- Peels crimped tow off the upper roll, forms the first part of the chamber's roof and carries the outlet flap.
- Datum: the nip; outlet toward -y, up is +z.
- Roll: 119.95 mm in diameter, axis at z = 60.
- Chamber: roof at z = 4 at the roll; side plates 20.1 mm apart.
- Slide: flat face at z 37, y -137 to -62, with a 0.5 mm shim between it and the blade. M6 screws at y -90 and -72; 5 mm dowels standing out at y -126 and -81.
- Flap: 19.9 mm wide, with a round nose of 7 mm radius, on a 4 mm pin at y -64, z 12. It swings down 12 degrees.
- A 10 mm push rod comes down to the flap at y -108. The blade moves past it by 1.3 mm forward and 3 back. A cross pin and clip join it at z 26 to a 4 mm wide lug on the flap. The lug reaches up to z 30.6 and, with the radii at its foot, sweeps y -116 to -96 inside the blade.
- Plug pressure: about 3 MPa, estimated.
- Wet, abrasive tow; 40 a year.

Wet filaments wear an edge and catch on any gap, so the blade is 420 steel. It is milled with a blunt nose, induction hardened and ground, and the arc and tip are then wire-cut, since a thin edge would suffer in hardening.

The tip stands 0.08 mm off the roll and has a 0.2 mm land. Behind it the arc opens to 0.7 mm and more, so only the tip runs close. The blade is 20 mm wide, with 0.05 mm beside each plate.

The roof ends in a lip under the flap's nose. The nose turns in a socket of 7.1 mm radius across the whole width, and the tow meets only a step away from it. An 8 mm knuckle in the middle holds the hinge pin.

Over the flap the body is 17.4 mm thick. A slot 14 mm wide clears the push rod at every blade setting, and side openings admit the link pin and its clip.

The part in CadQuery (millimetres):

```python
"""Upper blade."""

from math import acos, cos, radians, sin, sqrt
import cadquery as cq

PITCH = {3: 0.5, 4: 0.7, 5: 0.8, 6: 1, 8: 1.25, 10: 1.5, 12: 1.75}  # ISO 261 coarse
CORE = {3: 2.5, 4: 3.3, 5: 4.2, 6: 5, 8: 6.8, 10: 8.5, 12: 10.2}
POINT = 0.3  # a drill's point, in diameters
CUTTER_R = 3.2  # inside corners of the small milled pieces
SLIP = 0.02
DOWEL_D = 5
DOWEL_SLOT = 1  # of two blind dowel holes one is a slot, this much longer than wide
ROLL_D, ROLL_W = 120, 20
NIP_GAP = 0.05  # between the bare rolls, each of which is this much under ROLL_D
SLIDE_H = 23
SLIDE_Y = (-137, -62)
BLADE_SCREW_Y, BLADE_DOWEL_Y, SHIM_T = (-90, -72), (-126, -81), 0.5
CHAMBER_H = 8
TIP_GAP = 0.08  # cold and empty; the plug bends a tip toward its roll by 0.016 at most for each MPa
TIP_LAND, BLADE_RELIEF, BLADE_HEEL = 0.2, 0.7, -57
BLADE_BACK = ROLL_D / 2 - SLIDE_H - SHIM_T
HINGE_Y, HINGE_Z, HINGE_D, KNUCKLE_R, KNUCKLE_W = -64, 12, 4, 4.5, 8
NOSE_R, NOSE_GAP = 7, 0.1  # the flap's nose turns in a socket of the upper blade, over the chamber's whole width
LIP_ANGLE, KNUCKLE_LEAN, KNUCKLE_ROOT = 25, 22, (0.3, 1)  # the roof laps under the nose to this angle before the hinge
HINGE_BORE = HINGE_D + 0.03
ROOF_Z = HINGE_Z + NOSE_R + NOSE_GAP
FLAP_Y = -108
LINK_Z = 26
LINK_R = 4.5
LINK_HEAD = (6, 1.5)
CLIP_WINDOW = (-10, 4.5)
LINK_WAY_D, LUG_ROOM = LINK_HEAD[0] + 1, (-6, 6)  # the link pin's way in and the lug's slot in the upper blade
PUSH_ROD_D = 10
DOWEL_DEPTH = 6.5


def bore(profile):
    """A turned cutter, pointing down from the origin, from its (radius, z) corners."""
    return cq.Workplane("XZ").polyline(profile).close().revolve(360, (0, 0, 0), (0, 1, 0))


def drill(d, depth):
    return bore([(0, 0), (d / 2, 0), (d / 2, -depth), (0, -depth - POINT * d)])


def tap(d, depth):
    """Blind threads, drilled three pitches deeper."""
    core, deep = CORE[d], depth + 3 * PITCH[d]
    return bore([
        (0, 0), (d / 2, 0), (d / 2, -depth),
        (core / 2, -depth), (core / 2, -deep), (0, -deep - POINT * core),
    ])


def off_roll(z, gap):
    return -sqrt(((ROLL_D - NIP_GAP) / 2 + gap) ** 2 - (ROLL_D / 2 - z) ** 2), z


socket, lean, lap = NOSE_R + NOSE_GAP, radians(KNUCKLE_LEAN), radians(LIP_ANGLE)
lip, nose, root = HINGE_Y + socket * sin(lap), HINGE_Y - KNUCKLE_R, HINGE_Y + socket + 1
crotch = lean + acos(KNUCKLE_R / socket)


def under_knuckle(y):
    return y, HINGE_Z + ((y - HINGE_Y) * sin(lean) - KNUCKLE_R) / cos(lean)


# The blade, with the nose's socket
tip = off_roll(CHAMBER_H / 2 + TIP_LAND, TIP_GAP)
blade = (
    cq.Workplane("YZ")
    .moveTo(*tip)
    .lineTo(tip[0], CHAMBER_H / 2)
    .lineTo(lip, CHAMBER_H / 2)
    .lineTo(lip, HINGE_Z - socket * cos(lap))
    .threePointArc((HINGE_Y + socket, HINGE_Z), (HINGE_Y, ROOF_Z))
    .lineTo(SLIDE_Y[0], ROOF_Z)
    .lineTo(SLIDE_Y[0], BLADE_BACK)
    .lineTo(BLADE_HEEL, BLADE_BACK)
    .threePointArc(off_roll(BLADE_BACK / 2, BLADE_RELIEF), tip)
    .close()
    .extrude(ROLL_W / 2, both=True)
)

# Screws and dowels in the back
for y in BLADE_SCREW_Y:
    blade = blade.cut(tap(6, 10).translate((0, y, BLADE_BACK)))
slot_y, hole_y = BLADE_DOWEL_Y
blade = blade.cut(drill(DOWEL_D, DOWEL_DEPTH).translate((0, hole_y, BLADE_BACK)))
# the slot points at the hole, and takes up the error of their distance
blade = blade.cut(
    cq.Workplane("XY", origin=(0, slot_y, BLADE_BACK))
    .slot2D(DOWEL_SLOT + DOWEL_D + SLIP, DOWEL_D + SLIP, 90)
    .extrude(-DOWEL_DEPTH)
)

# The hinge's knuckle
knuckle = (
    cq.Workplane("YZ")
    .polyline([under_knuckle(root), (root, ROOF_Z + 1), (nose, ROOF_Z + 1), under_knuckle(nose)])
    .close()
    .extrude(KNUCKLE_W / 2, both=True)
    .edges("<Z")
    .fillet(KNUCKLE_R)
)
blade = blade.union(knuckle)
corners = (
    (HINGE_Y + socket * sin(crotch), HINGE_Z - socket * cos(crotch)),
    (nose, ROOF_Z),
)
for corner, radius in zip(corners, KNUCKLE_ROOT):
    blade = (
        blade.edges("|X")
        .edges(cq.selectors.NearestToPointSelector((0, *corner)))
        .fillet(radius)
    )
blade = blade.cut(
    cq.Workplane("YZ")
    .center(HINGE_Y, HINGE_Z)
    .circle(HINGE_BORE / 2)
    .extrude(ROLL_W / 2, both=True)
)

# Room for the flap's push rod and lug
blade = blade.cut(
    cq.Workplane("XY", origin=(0, FLAP_Y + sum(LUG_ROOM) / 2, ROOF_Z))
    .slot2D(LUG_ROOM[1] - LUG_ROOM[0] + PUSH_ROD_D + 4, PUSH_ROD_D + 4, 90)
    .extrude(BLADE_BACK - ROOF_Z)
)

# The link pin's way in, and the window for its clip
blade = blade.cut(
    cq.Workplane("YZ")
    .center(FLAP_Y, LINK_Z)
    .circle(LINK_WAY_D / 2)
    .extrude(-ROLL_W / 2)
)
window_top = LINK_Z + LINK_R
blade = blade.cut(
    cq.Workplane("YZ")
    .center(FLAP_Y + sum(CLIP_WINDOW) / 2, (HINGE_Z + window_top) / 2)
    .rect(CLIP_WINDOW[1] - CLIP_WINDOW[0], window_top - HINGE_Z)
    .extrude(ROLL_W / 2)
    .edges("|X")
    .fillet(CUTTER_R)
)

result = blade
```
